- Holds a 48 kg mould on a robot's carrying tool, even when the tool is rolled over. Two pins share the work.
- Datum: the top of an aluminium tube, 60 mm wide with a 4 mm wall, on which the pin stands. The mould rests on this face.
- Recess in the mould: the pin enters a 40 mm hole, 57 mm deep, and the mould then slides 45 mm sideways. A spring-loaded bolt on the tool, a separate part, then enters the mould and keeps it from sliding back; the pins alone don't.
- Slot, measured up from the datum: 37.5 mm wide up to 11 mm, 21.5 mm wide up to 39.2 mm, and 37.5 mm wide again up to 57 mm.
- The mould may lift by 1 mm at most.
- Load: 615 N on the worse pin in any direction, at up to 40 mm above the datum. This includes a factor of two for hard stops.
- Wet slip and frequent rinsing; 8,000 a year.

The pin needs a head that the mould can slide under, and a foot that can be welded to a thin aluminium tube. It is turned from bar of 6061-T6, the same family of metal as the tube.

A 20 mm neck runs from 10 to 40 mm above the foot. The head's underside is thus 0.8 mm above the mould's ledge, which limits the lift but lets the mould slide. The head overlaps the slot by about 7 mm on each side.

The worst side load acts at the top of the neck: 615 N × 30 mm = 18.5 N m. On a 20 mm round that gives 24 MPa.

Below the neck, a 36 mm collar fills the slot's wide mouth with 0.75 mm to spare on each side, and locates the mould close to the tube. Above the head, the pin tapers from 36 to 18 mm over its last 8 mm, so that it finds the hole. The total height is 54 mm, 3 mm less than the recess.

A 3 mm bevel round the foot makes room for the weld. The pin is tumbled after turning.

The model, in build123d:

```python
"""Fork pin."""

from build123d import *

HOME = Location()
FORK_PIN = (36, 54)
FORK_PIN_NECK = (20, 10, 40)


def turned(profile, at=HOME, mode=Mode.ADD):
    """Revolves corners (r, z) or (r, z, fillet) about z."""
    with BuildSketch(Plane(at * Plane.XZ.location)) as half:
        Polygon(*[p[:2] for p in profile], align=None)
        for r, z, radius in (p for p in profile if len(p) == 3):
            fillet(half.vertices().sort_by_distance((r, z, 0))[0], radius)
    return revolve(half.sketch, Axis(at.position, Plane(at).z_dir), mode=mode)


def disc(d, z0, z1, at=HOME, mode=Mode.ADD, bore=0):
    return turned([(bore / 2, z0), (d / 2, z0), (d / 2, z1), (bore / 2, z1)], at, mode)


def cut_grooves(outside=(), inside=(), at=HOME):
    for d, z0, z1 in outside:
        disc(d + 20, z0, z1, at, Mode.SUBTRACT, bore=d)
    for d, z0, z1 in inside:
        disc(d, z0, z1, at, Mode.SUBTRACT)


FORK_PIN_PROFILE = [(0, 0), (FORK_PIN[0] / 2 - 3, 0), (FORK_PIN[0] / 2, 3), (FORK_PIN[0] / 2, FORK_PIN[1] - 8), (FORK_PIN[0] / 4, FORK_PIN[1]), (0, FORK_PIN[1])]  # the foot is bevelled for its weld

with BuildPart() as part:
    turned(FORK_PIN_PROFILE)
    cut_grooves([FORK_PIN_NECK])

result = part.part
```
